Three hoses, two for water and one for air, change from fixed to moving lines at the side of a robot's column. Design the plate that holds their bulkhead unions over an opening in the casting.

From the opening's centre: the opening is 56 wide and 130 high, in a faced pad of 110 × 176, with M6 threads at (±42, ±75). The unions sit at (0, −44), (0, 0) and (0, 44). Each has an M16×1.5 stud and 24 mm hexagons on both sides; the studs allow up to 10 mm of plate. Allow for a sideways pull of 100 N on a hose, 50 mm out from the plate. Water drips here when a hose is changed. We build 150 robots a year, with one plate each.

A flat plate does all of this, so it is laser-cut from S235 and needs no bending. At 104 × 170 it stays inside the faced pad, with corners rounded to 8.

The thickness follows from the hose pull. 100 N at 50 mm gives 5 N·m, shared by the strips on both sides of a union. A strip 44 wide less its 17.5 hole has a section modulus of 40 mm³ at 3 mm, so 2.5 N·m makes about 63 MPa. That is well inside S235, and 3 mm also leaves plenty of stud for the lock nut.

The plate is tumbled to take off the laser's edge, then zinc-plated. Zinc stands the drips, and unlike paint it does not settle under a tightened union.

The model, in build123d:

```python
"""Side plate."""

from collections import namedtuple
from build123d import *

Bolts = namedtuple("Bolts", "d points grip length")


def grid(w, h, x=0, y=0):
    return list(dict.fromkeys((x + i * w / 2, y + j * h / 2) for i, j in ((-1, -1), (1, -1), (1, 1), (-1, 1))))


CLEARANCE = {3: 3.4, 4: 4.5, 5: 5.5, 6: 6.6, 8: 9, 10: 11, 12: 13.5, 16: 17.5, 20: 22, 24: 25}
SIDE_PLATE_SIZE = (104, 170)
SIDE_PLATE_BOLTS, SIDE_UNIONS = Bolts(6, grid(84, 150), 3, 12), [(0, -44), (0, 0), (0, 44)]
ADD, CUT = Mode.ADD, Mode.SUBTRACT


def outline(points, r=0):
    face = Face(Wire.make_polygon([(x, y, 0) for x, y in points]))
    face = face if face.normal_at().Z > 0 else Face(Wire.make_polygon([(x, y, 0) for x, y in points[::-1]]))
    return face.fillet_2d(r, face.vertices()) if r else face


def pad(sketch, plane, height, taper=0, mode=ADD):
    return extrude(plane * sketch, height, dir=plane.z_dir, taper=taper, mode=mode)


def pierce(points, d, plane=Plane.XY, depth=100):
    add([plane.location * Pos(x, y) * Solid.make_cylinder(d / 2, depth) for x, y in points], mode=CUT)


with BuildPart() as plate:
    pad(outline(grid(*SIDE_PLATE_SIZE), 8), Plane.XY, SIDE_PLATE_BOLTS.grip)
    pierce(SIDE_PLATE_BOLTS.points, CLEARANCE[6])
    pierce(SIDE_UNIONS, CLEARANCE[16])

result = plate.part
```
